Please design the link between a servo's output gear and its angle sensor. Any looseness here becomes position error.

Take the axis as datum, with z 0 at the lower end. The steel gear offers a pocket 2.0 mm deep and 4.8 mm in diameter, with a 2.5 mm hole on through its roof and with one flat 1.7 mm from the axis on the −x side. The sensor's brass shaft is 2.5 mm in diameter with one flat 0.75 mm from the axis, also toward −x. It is pushed in blind from below, after the gearbox is closed, and reaches z 1.8.

The link turns ±90° at most and carries only the sensor's friction. Keep the push on the sensor's shaft to about 20 N, since its bearing is light. There is grease about. We need 30,000 a year, and the assembler should not have to check which end goes first.

No play and a light push call for a part that gives a little. Acetal springs, slides on brass and does not mind grease, and moulding forms both flats at no extra cost.

Outside, it is 4.70 mm round with a flat at 1.65 mm, 0.05 mm clear of the pocket. Four lengthwise ribs, 0.2 mm wide, stand out to 4.88 mm on the round and 1.74 mm on the flat, so it presses into the pocket and cannot turn. Two are near the ends of the flat, and two on the round, 60° to either side of +x. A second flat, on the +x side at 1.9 mm, stands 0.5 mm clear of the pocket. The mould's gate sits there, where its mark touches nothing.

That free wall is also the spring. The hole is 2.8 mm across and clears the shaft's sides, but its +x wall stands at 1.22 mm where the shaft reaches 1.25 mm. The 0.68 mm wall bends outward and holds the shaft against its flat. With the link loose, the push should be about 10 N, to be tested.

In the gear, a link of the ribs' full size all round, with the hole's +x wall at 1.20 mm, would grip too hard. The pocket would press the keyed flat in by 0.04 mm and the hole's flat would move with it, so the grip would grow from 0.05 mm to at least 0.09 mm and the push to about 31 N, over the 20 N allowed. A wider hole alone is no cure. Pocket and link may each be 0.04 mm over or under size in diameter, so the press on each side varies from 0 to 0.08 mm, while 20 N allows a grip of only 0.06 mm: a hole that is light enough in one gear would be loose in another.

The ribs therefore crush at about 20 to 40 N each and take up the press, so that the hole closes by only about 0.01 mm. With the +x wall at 1.22 mm, this leaves a grip of 0.03 to 0.04 mm and a push of about 10 to 14 N. Push and play are to be tested with the link in its gear; if it is loose, the mould's core can be ground down to tighten the hole.

Chamfers of 0.3 mm at both ends guide the shaft in. The section is the same from either end, so either may lead.

CAD program (build123d, mm):

```python
"""Coupler. Grips the potentiometer's shaft across its flat, without lash; funnelled and chamfered at both ends, so that either may lead."""

from build123d import *

EDGE_R = 0.3
COUPLER_D, COUPLER_H, COUPLER_KEY, COUPLER_PRESS, GATE_FLAT = 4.8, 2.0, 1.7, 0.08, 0.5  # one flat keys it in the gear, one on the sensor's shaft
COUPLER_GAP, RIB_W, RIB_Y, RIB_ANGLE = 0.05, 0.2, 1.4, 60  # four ribs crush in the gear's pocket, so that the press hardly closes the hole
COUPLER_HOLE, COUPLER_GRIP = 2.8, 0.03  # the hole clears the shaft's sides; the free wall behind the gate's flat presses the shaft onto its flat
POT_SHAFT_D = 2.5
POT_FLAT = 0.75


def d_section(diameter, flat):
    """A round with one flat, toward -x, at a distance from its axis."""
    with BuildSketch() as section:
        Circle(diameter / 2)
        with Locations((-flat, 0)):
            Rectangle(diameter, diameter, align=(Align.MAX, Align.CENTER), mode=Mode.SUBTRACT)
    return section.sketch


with BuildSketch() as hole:
    add(d_section(COUPLER_HOLE, POT_FLAT))
    with Locations((POT_SHAFT_D / 2 - COUPLER_GRIP, 0)):
        Rectangle(COUPLER_HOLE, COUPLER_HOLE, align=(Align.MIN, Align.CENTER), mode=Mode.SUBTRACT)
with BuildPart() as coupler:
    with BuildSketch():
        add(d_section(COUPLER_D + COUPLER_PRESS, COUPLER_KEY + COUPLER_PRESS / 2))
        Rectangle(COUPLER_D - 2 * GATE_FLAT, 2 * COUPLER_D, mode=Mode.INTERSECT)
        add(hole.sketch, mode=Mode.SUBTRACT)
    extrude(amount=COUPLER_H)
    ends = coupler.faces().filter_by(Axis.Z)
    chamfer([e for end in ends for e in end.inner_wires()[0].edges()], EDGE_R)
    ends = coupler.faces().filter_by(Axis.Z)
    chamfer([e for end in ends for e in end.outer_wire().edges()], EDGE_R)
    with BuildSketch():  # the outside is cut back between the ribs, clear of the pocket
        Circle(COUPLER_D)
        add(d_section(COUPLER_D - 2 * COUPLER_GAP, COUPLER_KEY - COUPLER_GAP), mode=Mode.SUBTRACT)
        with Locations((0, RIB_Y), (0, -RIB_Y)):
            Rectangle(2 * COUPLER_D, RIB_W, align=(Align.MAX, Align.CENTER), mode=Mode.SUBTRACT)
        with Locations(Rot(0, 0, RIB_ANGLE), Rot(0, 0, -RIB_ANGLE)):
            Rectangle(2 * COUPLER_D, RIB_W, align=(Align.MIN, Align.CENTER), mode=Mode.SUBTRACT)
    extrude(amount=COUPLER_H, mode=Mode.SUBTRACT)

result = coupler.part
```
